- Sits on each end of a steel motor tooth, guides the coil's end turns and, at the rear, carries wire terminals and a circuit board.
- Datum: stack end face, motor axis at x = 0, tooth along +x.
- Tooth: 6.6 mm wide from x = 20.3 to 33, then yoke, with a 2 mm hole at x = 35.3. Neighbouring teeth follow every 30 degrees.
- Insulating film, 0.25 mm thick, stands 2.5 mm out of the stack along both flanks.
- Coil: 0.63 mm wire from x = 22 to 32.5, built up 2 mm at the inner end and 4.8 mm at the outer.
- Terminals: 1 mm pins with knurled feet at (35, ±4.8), tips at 15 mm.
- Board: underside at 12 mm, 2 mm hole at x = 35. It must find its place before it meets the pins.
- 130 C, winding tension.
- 240,000 a year; one tool for both ends is wanted.

Heat, winding tension and 240,000 pieces a year point to injection moulding in PBT-GF30 V0. The tool parts at the face that lies on the stack, and steps up to 2.6 mm under the inner guide, which overhangs the saddle by 1.8 mm a side; so it needs no slide.

The saddle is as wide as the tooth, 6.6 mm, so the film laps its sides flush. It is 3.7 mm high with rounded shoulders that spare the wire. The inner guide starts at 2.6 mm, just above the film, and reaches 7 mm. The outer wall is 9.5 mm high, above the coil's 8.5 mm.

A 5.2 mm wide post rises from the wall to 12 mm and carries the board. On it a pointed peg reaches 16 mm, 1 mm beyond the terminals, so it enters the board first. Terminal holes are 0.99 mm, 3 mm deep, for a press fit: the pins' knurled feet bite into them, since 0.01 mm on a plain pin would be lost in the scatter of moulding. Underneath, a slightly tapered peg locates the piece in the stack. At the front end the terminal holes stay empty, which is cheaper than a second tool.

The part in OpenSCAD (millimetres):

```openscad
// Tooth insulator.

$fn = 96;

TOOTH_W = 6.6;
TOOTH_X = 20.3;
YOKE_X = 33;
PEG_X = 35.3;
PEG_D = 2;
LINER_T = 0.25;
LINER_LAP = 2.5;
COIL_X = [22, 32.5];
SADDLE_R = 1.2;
SADDLE_H = LINER_LAP + SADDLE_R;
// the insulator's outer wall
WALL_T = 3.6;
WALL_W = 14.8;
WALL_H = 9.5;
POST_W = 5.2;
POST_H = 12;
BOARD_PEG = [1.9, 4];
PIN_AT = [35, 4.8];
PIN_D = 1;
PIN_DEPTH = 3;
PIN_GRIP = 0.01;
eps = 0.01;

holes = true;

// A block from x = 0, centred on y, whose four sides lean in by taper degrees.
module tapered_block(length, width, height, taper = 1) {
    inset = 2 * height * tan(taper);
    translate([length / 2, 0, 0])
        linear_extrude(height, scale = [(length - inset) / length, (width - inset) / width])
            square([length, width], center = true);
}

module saddle_profile() {
    r = SADDLE_R - LINER_T;
    hull() {
        translate([-TOOTH_W / 2, 0])
            square([TOOTH_W, SADDLE_H - r]);
        for (side = [-1, 1])
            translate([side * (TOOTH_W / 2 - r), SADDLE_H - r])
                circle(r);
    }
}

module insulator() {
    difference() {
        union() {
            // saddle under the end turns, which the two liners lap
            translate([TOOTH_X, 0, 0])
                rotate([90, 0, 90])
                    linear_extrude(YOKE_X - TOOTH_X + 1)
                        saddle_profile();

            // inner coil guide, above the liners' ends
            translate([TOOTH_X, 0, LINER_LAP + 0.1])
                tapered_block(COIL_X[0] - TOOTH_X, 10.2, 4.4);

            // outer wall, and the post on it that carries the board
            for (size = [[WALL_W, WALL_H], [POST_W, POST_H]])
                translate([YOKE_X, 0, 0])
                    tapered_block(WALL_T, size[0], size[1]);

            // a pointed peg finds the board before the pins do, another goes into the stack
            translate([PIN_AT[0], 0, POST_H])
                rotate_extrude()
                    polygon([
                        [0, 0],
                        [BOARD_PEG[0] / 2, 0],
                        [BOARD_PEG[0] / 2 - 0.04, BOARD_PEG[1] - 1],
                        [0.5, BOARD_PEG[1]],
                        [0, BOARD_PEG[1]]
                    ]);
            translate([PEG_X, 0, -2.5])
                cylinder(h = 2.5, r1 = PEG_D / 2 - 0.08, r2 = PEG_D / 2 - 0.02);
        }

        if (holes)
            for (side = [-1, 1])
                translate([PIN_AT[0], side * PIN_AT[1], WALL_H - PIN_DEPTH])
                    cylinder(h = PIN_DEPTH + eps, d = PIN_D - PIN_GRIP);
    }
}

insulator();
```
